Air channels and wire grooves are open at the underside of a gripper's valve foot. This part shuts them. Origin: the foot's axis at its mounting face, z upwards.

- The recess is 98.4 mm in diameter and 5 mm deep, with a lobe of 6.2 mm radius round an air riser at radius 53.5 mm, 131°.
- Nine bosses, 6 mm across, end at z = 4.2 and have M3 threads. They stand at (15, −31.2), (30, −17), (30, 17), (14, 31), (−10, −22), (−16, 15), (−37, −18), (−35, 22) and (−14, 39.5).
- A rubber gasket, 1 mm thick, lies above and must be squeezed to 0.8 mm.
- Channels 4 mm wide carry air at up to 7 bar; the exhaust duct and wire grooves are 6 mm wide.
- The robot's plate bolts against z = 0, so nothing may stand below it.
- Coolant can creep in at the joint. Build rate: 300 a year.

The job is to press a gasket evenly over a wide area, so flatness and stiffness matter most. A flat 4 mm plate of stainless 304 does it, laser-cut and then countersunk. It resists coolant without a coating. At 2 mm the plate would bend eight times as far between screws.

It lands metal to metal on the nine bosses, which sets the gasket's squeeze however hard the screws are tightened. Its lower face then lies 0.2 mm inside the mounting face, clear of the robot's plate.

The outline is a 98 mm disc with an ear of 6 mm radius over the riser, 0.2 mm smaller all round than the recess. The ear runs into the disc with fillets. The screw holes are 3.4 mm, countersunk to 6.72 mm, so the M3 heads sink in.

The model, in CadQuery:

```python
"""Channel plate. Here z = 0 is its lower face, which lies 0.2 mm above the foot's mounting face."""

from math import acos, cos, degrees, radians, sin
import cadquery as cq

PASSAGE_A = 221
PASSAGE_R = 53.5
VALVE_AXIS = 90
PLATE_R = 49
PLATE_EAR_R = 6
PLATE_T = 4
PLATE_SCREWS = ((15, -31.2), (30, -17), (30, 17), (14, 31), (-10, -22), (-16, 15), (-37, -18), (-35, 22), (-14, 39.5))


def polar(r, angle):
    return (r * cos(radians(angle)), r * sin(radians(angle)))


def on_module(r, angle):
    """A place whose angle is counted in the gripper's frame, given in the foot's own, which is turned by VALVE_AXIS."""
    return polar(r, angle - VALVE_AXIS)


# half the angle that the ear covers on the disc's edge
ear_half_angle = degrees(acos((PLATE_R**2 + PASSAGE_R**2 - PLATE_EAR_R**2) / (2 * PLATE_R * PASSAGE_R)))
ear_start = on_module(PLATE_R, PASSAGE_A - ear_half_angle)
ear_end = on_module(PLATE_R, PASSAGE_A + ear_half_angle)

# The channel plate: a disc with an ear over riser A.
piece = (
    cq.Workplane("XY")
    .moveTo(*ear_start)
    .threePointArc(on_module(PASSAGE_R + PLATE_EAR_R, PASSAGE_A), ear_end)
    .threePointArc(on_module(PLATE_R, PASSAGE_A + 180), ear_start)
    .close()
    .extrude(PLATE_T)
    .edges("|Z")
    .fillet(3)
)

# Screw holes, countersunk from the lower face; y is reversed when seen from below.
lower_face = cq.Workplane(cq.Plane(origin=(0, 0, 0), xDir=(1, 0, 0), normal=(0, 0, -1)))
result = (
    piece.copyWorkplane(lower_face)
    .pushPoints([(x, -y) for x, y in PLATE_SCREWS])
    .cskHole(3.4, 6.72, 90)
)
```
